- Leads warm water from the top of a condenser's cooling coil to the port in its glass wall.
- Datum: the condenser's axis at the height of the coil's upper end; +X points to the port, Z up.
- Start: fused to the coil, a glass tube of 7 mm outside and 4.6 mm bore, at X -12, Y 0, Z 0, leaving toward -Y.
- End: at X 16.6, Y 0, Z 16.8, pointing along +X, so that it meets the port squarely.
- In the way: an upright 7 mm glass tube at X -2, Y 0. The two must not touch.
- Surrounding wall: 36.8 mm bore.
- The bending bench needs radii, and straights between bends, of at least 10.5 mm.
- Water up to 0.5 bar inside, solvent vapour up to 180 °C outside. 2,000 a year.

Start and port lie on opposite sides of an upright tube, so the path has to go round it while it climbs 16.8 mm. One bend of 124°, in a plane tilted up by 35°, takes it round and gains the first 9 mm. A straight of 11 mm follows, then a bend of 47° that brings the end level and square to the wall.

Both bends use the tightest radius allowed, 10.5 mm, and the straight is just longer than the bench needs. The path passes the upright tube with 1.9 mm between the surfaces.

The part is borosilicate tube of 7 × 1.2 mm, the same section as the coil, so the bore runs on without a step in size. It is bent hot as its own length. Bending thins the outer wall to about 0.9 mm, which at 0.5 bar carries only about 0.13 MPa.

CAD program (build123d, mm):

```python
"""Coil outlet."""

from math import acos, cos, radians, sin, tan
from build123d import *

TUBE_D = 7
TUBE_WALL = 1.2
BEND_R = CLAMP_L = 1.5 * TUBE_D  # the tightest bend, and the shortest straight between two bends
COIL_R = 12
CURL_ANGLE, CURL_TILT = 124, 35  # the outlet climbs round the central tube, then turns square to the wall
SWING, CLIMB = radians(CURL_ANGLE - 90), radians(CURL_TILT)
SQUARING = BEND_R * tan(acos(cos(SWING) * cos(CLIMB)) / 2)
OUTLET_L = BEND_R / tan(SWING) - SQUARING


def tube_section(plane):
    with BuildSketch(plane) as section:
        Circle(TUBE_D / 2)
        Circle(TUBE_D / 2 - TUBE_WALL, mode=Mode.SUBTRACT)
    return section.sketch


def arc(start, heading, toward, angle):
    """The tightest bend, from start along heading and toward one side."""
    side = (toward - heading * heading.dot(toward)).normalized()
    return TangentArc(start, start + (heading * sin(radians(angle)) + side * (1 - cos(radians(angle)))) * BEND_R, tangent=heading)


def arc_to(before, heading):
    return arc(before @ 1, before % 1, heading, heading.get_angle(before % 1))


def straight(before, length):
    return Line(before @ 1, before @ 1 + (before % 1) * length)


def outlet_path():
    with BuildLine() as path:
        curl = arc(Vector(-COIL_R, 0, 0), Vector(0, -1, 0), Vector(cos(CLIMB), 0, sin(CLIMB)), CURL_ANGLE)
        arc_to(straight(curl, OUTLET_L), Vector(1, 0, 0))
    return path.wire()


path = outlet_path()

with BuildPart() as part:
    sweep(tube_section(Plane(path @ 0, z_dir=path % 0)), path)

result = part.part
```
